This lid closes the top of a round floor robot ahead of a fixed rear deck, and one finger at its front must raise it at least 90° to free a bin. Taking y to the rear and z up from the floor under the robot's centre, it continues the deck's shape (flat at z 74 to radius 116, falling to z 69.5 at radius 139) from the deck's edge at y 60.4, underside z 71.5; it turns in saddles for 4 mm journals at y 73, z 69.3, on both sides of two slots 14.8 mm wide at x ±54, and comes to rest on a plate at z 68.5 that holds a 6 × 3 mm magnet at y −121; outside radius 130 this plate slopes down, to z 65.5 from radius 134, and the robot's rim stands at radius 146. The bin's handle and latch reach up to z 71.2 within x ±36 and y −39 to 42, and 100,000 lids are needed a year.

The hinge line lies under the deck, so the lid has to reach round the deck's edge. Two swan necks do this, 14 mm wide and 4.2 mm thick. They curve at 13.4 mm inside radius round the journals, so the deck's edge stays clear until they meet it at 95°.

I mould it in ABS with the journals in one piece. The skin is 2.5 mm, which puts its underside at z 71.5, only 0.3 mm above the handle. Ribs can't cross the middle, so they frame it: 1.2 to 1.4 mm thick and 2.3 mm deep, with pairs running forward from the necks at x ±48.5 and ±59.5.

At the front a 9 mm boss takes the second magnet and is the point on which the lid rests. A round groove in the top of the edge, about 18 mm wide and rising at 28°, lets a fingertip reach down and catch the lid's lower edge with the nail.

The model, in build123d:

```python
"""Lid."""

import math
from build123d import *

DRAFT = 0.6
WALL = 2.5  # skin
THIN = 2  # wall between the finger notch and the room under the lid
R, HEIGHT = 152.5, 74
GROOVE = 65.5
STAGE_Z = 68.5
LID_R, LID_FLAT, LID_EDGE, LID_FOOT = 139, 116, 69.5, 66.5
LID_UNDER = HEIGHT - WALL
SEAM, SEAM_GAP = 60, 0.8
LID_END = SEAM - SEAM_GAP / 2
NOTCH_R, NOTCH_DEPTH, NOTCH_TILT = 22, 2.2, 28
HINGE_X, HINGE_Y, HINGE_Z, HINGE_PIN = 54, 73, 69.3, 4
NECK_W, NECK_T, NECK_FACE, NECK_BACK = 14, 4.2, 1, 3.3  # swan necks
MAGNET_Y = -121


def step(point, length, angle):
    return point[0] + length * math.cos(math.radians(angle)), point[1] + length * math.sin(math.radians(angle))


def pair(*points):
    """Each point on the left, then its mirror image on the right."""
    return [(side * x, y) for x, y in points for side in (1, -1)]


def lean(height):
    """How far a drafted face leans over that height."""
    return height * math.tan(math.radians(DRAFT))


NECK_IN = HINGE_Y - LID_END


def discs(points, d):
    with BuildSketch() as sketch:
        with Locations(*points):
            Circle(d / 2)
    return sketch.sketch


def rects(points, w, h, r=0, turn=0):
    with BuildSketch() as sketch:
        with Locations(*points):
            RectangleRounded(w, h, r, rotation=turn) if r else Rectangle(w, h, rotation=turn)
    return sketch.sketch


def rect(x0, x1, y0, y1, r=0):
    return rects([((x0 + x1) / 2, (y0 + y1) / 2)], abs(x1 - x0), abs(y1 - y0), r)


def drawn(sketch, z0, z1, draft=DRAFT, plane=Plane.XY):
    """The solids of a sketch drawn from z0 to z1, narrowing by the draft on the way."""
    way, solids = plane.z_dir * math.copysign(1, z1 - z0), []
    for face in sketch.faces():
        solid = extrude(plane.offset(z0) * face, amount=abs(z1 - z0), dir=way, mode=Mode.PRIVATE).solid()
        sides = [side for side in solid.faces() if abs(side.normal_at().dot(way)) < 0.5]
        solids.append(solid.draft(sides, Plane(plane.offset(z0).origin, z_dir=way), draft) if draft else solid)
    return solids


def pad(sketch, z0, z1, draft=DRAFT, plane=Plane.XY):
    add(drawn(sketch, z0, z1, draft, plane))


def pocket(sketch, z0, z1, draft=DRAFT, plane=Plane.XY):
    add(drawn(sketch, z0, z1, draft, plane), mode=Mode.SUBTRACT)


def trim(sketch, z0, z1, draft=DRAFT, plane=Plane.XY):
    add(drawn(sketch, z0, z1, draft, plane), mode=Mode.INTERSECT)


def holes(points, d, z0, z1, plane=Plane.XY):
    pocket(discs(points, d), z0, z1, 0, plane)


def turned(profile, at=((0, 0),), mode=Mode.ADD):
    """A profile of (radius, height) turned about upright axes."""
    body = revolve(Plane.XZ * profile, Axis.Z, mode=Mode.PRIVATE)
    add([Pos(*point) * body for point in at], mode=mode)


def dome(inset=0):
    """Half the section of the disc that lid and deck make, or with inset of the room under it."""
    radius = ((LID_R - LID_FLAT) ** 2 + (HEIGHT - LID_EDGE) ** 2) / (2 * (HEIGHT - LID_EDGE)) - inset
    top, edge = HEIGHT - inset, LID_R - inset
    brow = edge, top - radius + math.sqrt(radius**2 - (edge - LID_FLAT) ** 2)
    with BuildSketch() as sketch:
        with BuildLine():
            Polyline((LID_FLAT, top), (0, top), (0, LID_FOOT), (edge + 0.1, LID_FOOT), brow)
            TangentArc((LID_FLAT, top), brow, tangent=(1, 0))
        make_face()
        if not inset:
            fillet(sketch.vertices().sort_by_distance((*brow, 0))[0], 0.8)
    return sketch.sketch


def scoop(more=0):
    """The finger notch: a round groove that rises from the lid's front edge."""
    across = Plane((0, -LID_R, LID_EDGE - NOTCH_DEPTH), x_dir=(1, 0, 0), z_dir=(0, *step((0, 0), 1, NOTCH_TILT)))
    return drawn(discs([(0, -NOTCH_R)], 2 * (NOTCH_R + more)), -10, 20, 0, across)


def neck_top():
    """The line along the inside of a swan neck, from the lid's edge to the pin."""
    heel = step((HINGE_Y, HINGE_Z), NECK_IN, 270 - math.degrees(math.asin(NECK_FACE / NECK_IN)) - DRAFT)
    return (LID_END, HINGE_Z), step((HINGE_Y, HINGE_Z), NECK_IN, 225), heel, (HINGE_Y - NECK_FACE + lean(1.6), HINGE_Z + 1.6)


def neck_places():
    return rects(pair((HINGE_X, HINGE_Y)), NECK_W, 50)


def swan_neck():
    start, middle, heel, top = neck_top()
    outer, back = NECK_IN + NECK_T, HINGE_Y + NECK_BACK
    foot = back - 0.2, HINGE_Z - math.sqrt(outer**2 - (back - 0.2 - HINGE_Y) ** 2)
    with BuildSketch() as sketch:
        with BuildLine():
            ThreePointArc(start, middle, heel)
            Polyline(heel, top, (back, top[1]), foot)
            ThreePointArc(foot, step((HINGE_Y, HINGE_Z), outer, 225), (HINGE_Y - outer, HINGE_Z))
            Polyline((HINGE_Y - outer, HINGE_Z), (HINGE_Y - outer - 1.5, LID_UNDER), (LID_END, LID_UNDER), start)
        make_face()
    return sketch.sketch


with BuildPart() as part:
    turned(dome())
    with BuildPart(mode=Mode.SUBTRACT):
        turned(dome(WALL))
        add(scoop(THIN), mode=Mode.SUBTRACT)
    add(scoop(), mode=Mode.SUBTRACT)
    trim(rect(-R, R, -R, LID_END), GROOVE, HEIGHT, 0)
    # Ribs, and the magnet's boss on which the lid rests
    pad(rect(-78.6, 78.6, -80, 52) - rect(-77.4, 77.4, -78.8, 52), LID_UNDER, STAGE_Z + 0.7)
    pad(rect(-78, 78, -45, -43.8), LID_UNDER, STAGE_Z + 0.7)
    pad(rects(pair(*((HINGE_X + side * (NECK_W / 2 - 1.5), 6.5) for side in (1, -1))), 1.4, 102), LID_UNDER, STAGE_Z + 0.7)
    pad(discs([(0, MAGNET_Y)], 9), LID_UNDER + 0.5, STAGE_Z)
    holes([(0, MAGNET_Y)], 6.1, STAGE_Z, STAGE_Z + 3.1)
    # Swan necks with their pins
    with BuildPart():
        pad(swan_neck(), -2 * HINGE_X, 2 * HINGE_X, 0, Plane.YZ)
        trim(neck_places(), LID_UNDER, 50)
    for x in (HINGE_X, -HINGE_X):
        for side in (1, -1):
            pad(discs([(HINGE_Y, HINGE_Z)], HINGE_PIN), x + side * (NECK_W / 2 - 0.1), x + side * (NECK_W / 2 + 3.4), 0, Plane.YZ)

result = part.part
```
